In our labeller, a driven rubber roller pulls used label liner, a paper strip 54 mm wide. Your part is the free-running roller that presses the strip against it.

The rubber roller is 32 mm across and 60 mm long. Yours starts level with its lower end and must cover its full length. It turns on a fixed upright pin of 9.95 mm, through two plain polymer bushes: 12 mm outside, 10 mm long overall, each with a flange 16 mm across and 1 mm thick. Between the pin's foot and the retaining washer there are 66.4 mm for roller and flanges.

A spring presses the rollers together with about 30 N. The liner runs at up to 20 m/min in short starts and stops, and must not slip sideways or polish the surface. The surroundings are damp and dusty. Quantity: 40 a year.

A roller that starts and stops with every label should be light, so this is an aluminium tube, turned from 6061 bar. Bore and outside are cut in one chucking, which keeps the nip pressure even as it turns.

It is 64 mm long. With two 1 mm flanges it fills 66 of the 66.4 mm on the pin and keeps 0.4 mm of end play, and it reaches 4 mm past the rubber roller's upper end.

The 12 mm bore runs straight through, so both bushes press into the same surface. A diameter of 22 mm leaves a 5 mm wall round them. At 20 m/min the roller turns at about 290 rpm, and 30 N over two bushes is only 0.15 MPa.

The outside is knurled to grip the paper. Both ends have 0.5 mm chamfers: inside they lead the bushes in, outside they keep a sharp rim off the liner.

The model, in build123d:

```python
"""Pinch roller. Knurled over its length."""

from build123d import *

BUSH_D = 12
ROLLER_H = 64
PINCH_ROLLER_D = 22


def half_section(points):
    """The section of a turned piece through (diameter, z) or (diameter, z, chamfer)."""
    with BuildSketch(Plane.XZ) as sketch:
        Polygon(*[(p[0] / 2, p[1]) for p in points], align=None)
        for d, z, size in (p for p in points if len(p) == 3):
            chamfer(sketch.vertices().sort_by_distance((d / 2, z, 0))[0], size)
    return sketch.sketch


d = PINCH_ROLLER_D

with BuildPart() as roller:
    revolve(half_section([(BUSH_D, 0, 0.5), (d, 0, 0.5), (d, ROLLER_H, 0.5), (BUSH_D, ROLLER_H, 0.5)]), Axis.Z)

result = roller.part
```
